This short vertical shaft joins two belt stages in a robot's roll drive. Heights are from the pinion's lower face, z = 0.

- Pinion: 16 long, bore 10. Above it sits a wheel with a 10 mm bore, 9 of it on the shaft. Both are pressed on, without play, over one 3 x 3 x 22 key; a washer and an M4 screw hold the wheel's end.
- The pinion has no lower flange, and its belt, whose back runs at radius 10.4, must not climb down.
- Below: two 6000 bearings (bore 10) with a 3 mm spacer, in all from z = -2 to -21, held by a 10 x 1 circlip. A 23 mm bore surrounds the shaft up to z = -0.5. Room ends at z = -23.7.

Peak load: 2.8 N m, and 350 N of belt pull at z = 8. It turns at up to 900 rpm; 300 a year.

Two pressed-on wheels and two bearings, all on 10 mm, need accurate diameters more than strength. The belt bends the shaft at the upper bearing with 350 N × 14 mm, which is 50 MPa on a 10 mm section. C45 is ample. It is turned from bar, and the fits are ground.

The upper seat is 10.02 mm for the press fit, 25 mm long. The journal below is 10.006 mm for the bearings.

Between them stands a collar, 22.4 mm across and 1 mm thick. It is the missing belt flange, reaching past the belt's back, and it still turns freely in the 23 mm bore. Under it a step of 14 mm bears on the bearing's inner ring only.

The keyseat, 3 wide and 1.8 deep, is open at the top and stops 3 mm above the collar. The end has an M4 thread, 10 mm deep. The circlip's groove is 9.6 mm across, and the tail ends at z = -23.2. The shaft is blackened.

CAD program (CadQuery, mm):

```python
"""Pinion shaft. Its collar is the pinion's lower flange, and the shoulder of the upper bearing."""

import math
import cadquery as cq

PITCH = {3: 0.5, 4: 0.7, 5: 0.8, 8: 1.25}
TAP_DRILL = {3: 2.5, 4: 3.3, 5: 4.2, 8: 6.8}
LEAD_IN = 0.5
FRAME_Z = 204
FRAME_FLOOR = 12
BELT_PITCH = 3
BELT_CORD = 0.38
PULLEY_RIM = 2
PULLEY_FLANGE = 1
SECOND_BELT_WIDE, SECOND_BELT_DRIVER = 15, 20
SECOND_BELT_Z = 229


def pitch_radius(teeth):
    return teeth * BELT_PITCH / math.tau


def tip_radius(teeth):
    return round(pitch_radius(teeth) - BELT_CORD, 2)


BEARING_BORE, BEARING_WIDE = 10, 8
BEARING_GAP = 3
HOUSING_SUNK = 8
HOUSING_Z = FRAME_Z + FRAME_FLOOR - HOUSING_SUNK
BEARING_STACK = 2 * BEARING_WIDE + BEARING_GAP
CLIP_D = 9.6
CLIP_GROOVE = 1.1
PINION_TAIL = 2.2
SPACER_D = 14
JOURNAL_D = BEARING_BORE + 0.006  # k5
PINION_SEAT_D, PINION_SEAT, PINION_PRESS, PINION_KEY, PINION_KEY_L, PINION_KEYSEAT, PINION_THREAD = 10, 9, 0.02, 3, 22, 1.8, 10


def tapped(z, size, depth):
    """A blind thread down from the height z, drilled two pitches deeper."""
    drill = TAP_DRILL[size]
    drill_depth = depth + 2 * PITCH[size]
    return (
        cq.Workplane("XZ", origin=(0, 0, z))
        .polyline([
            (0, 0),
            (size / 2, 0),
            (size / 2, -depth),
            (drill / 2, -depth),
            (drill / 2, -drill_depth),
            (0, -drill_depth - 0.3 * drill),
        ])
        .close()
        .revolve(360, (0, 0), (0, 1))
    )


def face_width(wide):
    return wide + 1


def rim_radius(teeth):
    return round(tip_radius(teeth) + PULLEY_RIM, 1)


PINION_TOP = face_width(SECOND_BELT_WIDE) + PINION_SEAT
PINION_SHOULDER = HOUSING_Z + BEARING_STACK - SECOND_BELT_Z
PINION_CLIP = PINION_SHOULDER - BEARING_STACK
PINION_END = PINION_CLIP - PINION_TAIL
PINION_RIM = rim_radius(SECOND_BELT_DRIVER)


def pinion_keyseat():
    """Open at the shaft's end, where the washer closes it."""
    return (
        cq.Workplane("YZ")
        .workplane(offset=PINION_SEAT_D / 2 - PINION_KEYSEAT)
        .center(0, PINION_TOP + (PINION_KEY - PINION_KEY_L) / 2)
        .slot2D(PINION_KEY_L + PINION_KEY, PINION_KEY, 90)
        .extrude(PINION_KEY)
    )


seat = (
    cq.Workplane("XY")
    .circle((PINION_SEAT_D + PINION_PRESS) / 2)
    .extrude(PINION_TOP)
    .faces(">Z").edges().chamfer(LEAD_IN)
)
flange = (
    cq.Workplane("XY")
    .circle(PINION_RIM)
    .extrude(-PULLEY_FLANGE)
    .faces(">Z").edges().chamfer(0.3)
)
spacer = cq.Workplane("XY").circle(SPACER_D / 2).extrude(PINION_SHOULDER)
journal = (
    cq.Workplane("XY")
    .circle(JOURNAL_D / 2)
    .extrude(PINION_END)
    .faces("<Z").edges().chamfer(0.3)
)
clip_groove = (
    cq.Workplane("XY")
    .workplane(offset=PINION_CLIP)
    .circle(BEARING_BORE)
    .circle(CLIP_D / 2)
    .extrude(-CLIP_GROOVE)
)

result = (
    flange.union(spacer)
    .union(journal)
    .union(seat)
    .cut(clip_groove)
    .cut(pinion_keyseat())
    .cut(tapped(PINION_TOP, 4, PINION_THREAD))
)
```
